An ankle brace has a hinge on each side of the leg. This part is the calf's half of the hinge. It swings in a slot on the foot's half and also ends the travel.

Measured from the ankle axis, upward along the calf:
- The slot is 4.4 mm wide. Its flat floor lies 10.5 mm below the axis and is 20 mm wide.
- A bush of 9 mm outside diameter and 4.3 mm length sits on the axis.
- The calf shell has a flat seat from its lower edge, 13 mm up, to 75 mm up, with a wall 8.5 mm behind the axis and an open front. Two round standoffs, 7 mm in diameter, pass through it at 21 and 62 mm.
- The foot works from 20° toes up to 30° toes down, and must be stopped within 3° beyond either end.
- Load: 700 N through the axis, and 18 N m against a stop.
- Sweat and skin are close by. The same part should fit left and right. Four a year.

The stops decide the material. 18 N m on a face whose middle is 7 mm from the axis is 2,570 N. The face is 5 x 4 mm, so it sees 129 MPa. Stainless 304 carries that and stands sweat.

Everything lies in one plane, so the part is laser-cut from 4 mm sheet, and the holes are then reamed for the bush and standoffs. A flat part also fits either side of the leg. The sheet leaves 0.4 mm of play in the slot.

The head is a 10 mm radius, which clears the slot's floor by 0.5 mm. Two teeth stand out from it, each with a flat 10.5 mm from the axis. They are turned so that each lies flat on the floor 2.5° past its end of the range.

The strip is 16 mm wide and ends 70 mm up, inside the seat. Its weakest section is at the lower standoff hole: 18,000 N mm / 156 mm³ = 115 MPa.

The model, in build123d:

```python
"""Hinge tongue. Its two teeth lie flat on the floor of the fork's slot just past the ends of the range."""

import math
from build123d import *

TOES_UP, TOES_DOWN = 20, 30  # range
TONGUE_T, TONGUE_W, TONGUE_TOP, TONGUE_SCREWS = 4, 16, 70, (21, 62)
STANDOFF_D = 7
HEAD_R = 10
SLOT_FLOOR = 10.5
STOP_MARGIN = 2.5
STOP_FACE = (4.5, 9.5)
BUSH_D = 9


def spot(place, x=0.0, y=0.0, z=0.0):
    return (place * Pos(x, y, z)).position


def polar(r, angle):
    return r * math.cos(math.radians(angle)), r * math.sin(math.radians(angle))


def outline(corners):
    """A face through (x, y) corners; a third number rounds that corner."""
    face = Face(Wire.make_polygon([c[:2] for c in corners]))
    for x, y, *r in corners:
        if r:
            face = face.fillet_2d(r[0], [face.vertices().sort_by_distance((x, y, 0))[0]])
    return face if face.normal_at().Z > 0 else -face


rear, front, half = -TOES_DOWN - STOP_MARGIN, TOES_UP + STOP_MARGIN, TONGUE_W / 2
tooth = lambda side, angle: [tuple(spot(Rot(0, 0, angle), side * x, -SLOT_FLOOR))[:2] for x in STOP_FACE]
with BuildPart() as tongue:
    with BuildSketch():
        Circle(HEAD_R)
        add(outline([*tooth(-1, rear)[::-1], polar(HEAD_R - 0.5, rear - 95), polar(HEAD_R - 0.5, front - 85), *tooth(1, front), (half, 11, 10), (half, TONGUE_TOP, 7), (-half, TONGUE_TOP, 7), (-half, 11, 10)]))
    extrude(amount=TONGUE_T)
    Hole(BUSH_D / 2)
    with Locations(*[(0, y) for y in TONGUE_SCREWS]):
        Hole(STANDOFF_D / 2)

result = tongue.part
```
